One tray on a forearm band holds a removable battery, and the wearer changes it with one hand. Lengths run from the wrist end, heights from the tray's underside.

- Battery: 36.6 × 55 × 9 mm. Each end has a notch 13 mm wide and 1.4 mm deep, from 7 mm above its bottom upward. The elbow end has a keyway 2 mm wide, 13 mm off centre, and its contact pads.
- Spring contact: 8 × 5 × 4 mm, centred 5.2 mm up, at the elbow end; two leads go to the controller, on the inner side.
- Mounting: two M2 countersunk screws, 13.5 mm inward of the centreline, at 16 and 48 mm. They go into a flat wing of the band, which lies under the tray from its inner edge to 8 mm from the centreline, between 10 and 54 mm.
- Strap: 25 mm webbing round a 3 × 40 mm steel bar, 16 mm outward, 4 mm below the underside, centred at 28 mm.
- Lifting pad: foam 12 × 16 × 3 mm, squeezed to 2.2 mm, centred at 39 mm.

Nothing may stand over 25 mm off the arm. 200 a year.

The battery must go in by feel and come out with one thumb. It tucks under a fixed lip at the elbow end, then swings down past a spring catch at the wrist end.

The catch stands on a tongue of the 1.6 mm floor, freed by two slits and about 11 mm long. Its nose grips by 0.8 mm, about 8 mm above the middle of the tongue, which turns the tongue by 0.1 rad and strains it by 0.8 × 0.1 / 11 = 0.7%. PA12 takes that many times over. A 25° ramp lets the battery in, and a tab takes the thumb.

The bay gives 0.2 mm of play. A rib in the keyway's place stops a battery that is turned round. A hood 11 mm high houses the contact, and a bore leads its wires inward. The foam's pocket dips below the floor, with 0.9 mm left under it. This dip is 15.5 mm wide at the underside, which clears the band's wing by 0.25 mm. At 16.5 mm it would run 0.25 mm into the wing, and the tray would not sit flat.

Two lugs, 26 mm apart, carry the strap bar. From lugs to catch the tray measures 19.5 mm. It is printed floor level.

The part in CadQuery (millimetres):

```python
"""Thumb side cradle."""

import math
import cadquery as cq

M2_HOLE, M2_SINK = 2.2, 4.5  # for ISO 10642 M2
PRINT_PLAY = 0.2
BACK_CENTRE = 12.3
CASE_LENGTH = 64
CASE_R = 4
CASE_FLOOR = 1.6
CRADLE_WIDTH = 40
CRADLE_RIM = 6
HOOD = 7
HOOD_TOP = 11
WING_SCREWS = [(6.5, -16), (6.5, -48)]
BATTERY = (36.6, 55, 9)
BATTERY_Y = -29.3
CATCH_WIDTH = 12
CATCH_Z = 7
CATCH_ROOT = -12
CATCH_GRIP = 0.8
LIP_GRIP = 1.2
CATCH_UPRIGHT = (-1.1, 0.2)
CATCH_TOP = 12
CATCH_RAMP = 25
CATCH_TAB = 5.5
KEY_X, KEY_RIB = 13, (1.6, 1.3, 3.6)
EJECTOR, EJECTOR_Y, EJECTOR_SQUEEZED = (12, 16, 3), -39, 2.2
CONTACT = (8, 5, 4)
CONTACT_Z = 5.2
LEAD_BORE = 3.4
LEAD_BORE_Y = -2.8
LEAD_SLOT = 11
STRAP_WIDTH = 25
STRAP_Y = -28
STRAP_BAR = (16, -4)
STRAP_BAR_D = 3
STRAP_BAR_LENGTH = 40
SIDES = (-1, 1)  # on the band: thumb side, outer side


def brick(x0, x1, y0, y1, z0, z1):
    return cq.Workplane("XY", origin=(min(x0, x1), y0, z0)).box(abs(x1 - x0), y1 - y0, z1 - z0, centered=False)


def rounded(width, length, r):
    return cq.Sketch().rect(width, length).vertices().fillet(r)


def knuckle_plan(plane, width, front, centre=BACK_CENTRE):
    """Outline of a strap lug: square at the front, round at the other end."""
    return (
        cq.Workplane(plane)
        .moveTo(-width / 2, centre)
        .lineTo(-width / 2, front)
        .lineTo(width / 2, front)
        .lineTo(width / 2, centre)
        .threePointArc((0, centre + width / 2), (-width / 2, centre))
        .close()
    )


side = -1

half, bay_end, ledge = CRADLE_WIDTH / 2, HOOD - CASE_LENGTH, CASE_FLOOR + CATCH_Z + PRINT_PLAY
nose, lip = BATTERY_Y + BATTERY[1] / 2 - CATCH_GRIP, BATTERY_Y - BATTERY[1] / 2 + LIP_GRIP
near, far = CATCH_UPRIGHT
ramp_end = nose + (CATCH_TOP - ledge - 0.3) * math.tan(math.radians(CATCH_RAMP))

tray = (
    cq.Workplane("XY", origin=(0, -CASE_LENGTH / 2, 0))
    .placeSketch(rounded(CRADLE_WIDTH, CASE_LENGTH, CASE_R))
    .extrude(HOOD_TOP)
    .faces(">Z")
    .edges()
    .fillet(2)
)
tray = tray.cut(brick(-half, half, bay_end, 1, CRADLE_RIM, HOOD_TOP))
bay = (
    cq.Workplane("XY", origin=(0, BATTERY_Y, CASE_FLOOR))
    .placeSketch(rounded(BATTERY[0] + 2 * PRINT_PLAY, BATTERY[1] + 2 * PRINT_PLAY, 3))
    .extrude(HOOD_TOP)
)
tray = tray.cut(bay)
tray = tray.cut(brick(-CATCH_WIDTH / 2 - 1, CATCH_WIDTH / 2 + 1, -3, 1, CASE_FLOOR, HOOD_TOP))
for edge in SIDES:
    tray = tray.cut(brick(edge * CATCH_WIDTH / 2, edge * (CATCH_WIDTH / 2 + 1), CATCH_ROOT, 1, 0, CASE_FLOOR))

# spring catch on a tongue of the floor at the wrist end, fixed lip on the hood
spring_catch = (
    cq.Workplane("YZ")
    .polyline([
        (near, 0), (far, 0), (far, ledge - 0.4), (CATCH_TAB - 1.2, ledge - 0.4), (CATCH_TAB - 1.2, CASE_FLOOR + 1), (CATCH_TAB, CASE_FLOOR + 1),
        (CATCH_TAB, HOOD_TOP - 0.4), (CATCH_TAB - 1.2, HOOD_TOP - 0.4), (CATCH_TAB - 1.8, HOOD_TOP - 1), (far + 1, HOOD_TOP - 1), (far - 0.4, CATCH_TOP),
        (ramp_end, CATCH_TOP), (nose, ledge + 0.3), (nose, ledge), (near, ledge), (near, CASE_FLOOR + 0.6), (near - 0.6, CASE_FLOOR),
    ])
    .close()
    .extrude(CATCH_WIDTH / 2, both=True)
)
fixed_lip = (
    cq.Workplane("YZ")
    .polyline([(bay_end - 1, ledge), (lip, ledge), (lip, ledge + 0.6), (bay_end, HOOD_TOP - 0.4), (bay_end - 1, HOOD_TOP - 0.4)])
    .close()
    .extrude(CATCH_WIDTH / 2, both=True)
)
tray = tray.union(spring_catch).union(fixed_lip)

contact = cq.Workplane("XY", origin=(0, bay_end - CONTACT[1], CONTACT_Z)).box(
    CONTACT[0] + 2 * PRINT_PLAY, CONTACT[1], CONTACT[2] + 2 * PRINT_PLAY, centered=(True, False, True)
)
lead_bore = cq.Workplane("YZ", origin=(0, bay_end + LEAD_BORE_Y, CONTACT_Z)).circle(LEAD_BORE / 2).extrude(-side * half)
tray = tray.cut(contact).cut(lead_bore)
tray = tray.cut(brick(0, -side * LEAD_SLOT, bay_end + LEAD_BORE_Y, bay_end, CONTACT_Z - 1, CONTACT_Z + 1))  # the contact's leads slide in here

# a battery that is turned round lands on this rib
tray = tray.union(cq.Workplane("XY", origin=(KEY_X, bay_end, CASE_FLOOR)).box(*KEY_RIB, centered=(True, False, False)))

ejector_floor = (
    cq.Workplane("XY", origin=(0, EJECTOR_Y, 0))
    .placeSketch(rounded(EJECTOR[0] + 3.5, EJECTOR[1] + 4.5, 2))  # narrow enough to clear the band's wing
    .extrude(CASE_FLOOR - EJECTOR_SQUEEZED - 0.9, taper=20)
)
ejector_pocket = cq.Workplane("XY", origin=(0, EJECTOR_Y, CASE_FLOOR - EJECTOR_SQUEEZED)).box(
    *(size + 2 * PRINT_PLAY for size in EJECTOR), centered=(True, True, False)
)
tray = tray.union(ejector_floor).cut(ejector_pocket)

bar_x, bar_z = side * STRAP_BAR[0], STRAP_BAR[1]
for end in (-1, 1):
    lug_plane = cq.Plane(
        origin=(bar_x, STRAP_Y + end * (STRAP_WIDTH / 2 + 5.5), bar_z), xDir=(-1, 0, 0), normal=(0, -1, 0)
    )
    tray = tray.union(knuckle_plan(lug_plane, STRAP_BAR_D + 4, bar_z - 0.5, 0).extrude(5, both=True))
strap_bar = (
    cq.Workplane("XZ", origin=(bar_x, STRAP_Y + STRAP_BAR_LENGTH / 2, bar_z))
    .circle((STRAP_BAR_D + PRINT_PLAY) / 2)
    .extrude(STRAP_BAR_LENGTH + 4)
)
tray = tray.cut(strap_bar)

tray = (
    tray.copyWorkplane(cq.Workplane("XY", origin=(0, 0, CASE_FLOOR)))
    .pushPoints([(side * (x - half), y) for x, y in WING_SCREWS])
    .cskHole(M2_HOLE, M2_SINK, 90, depth=2)
)

result = tray
```
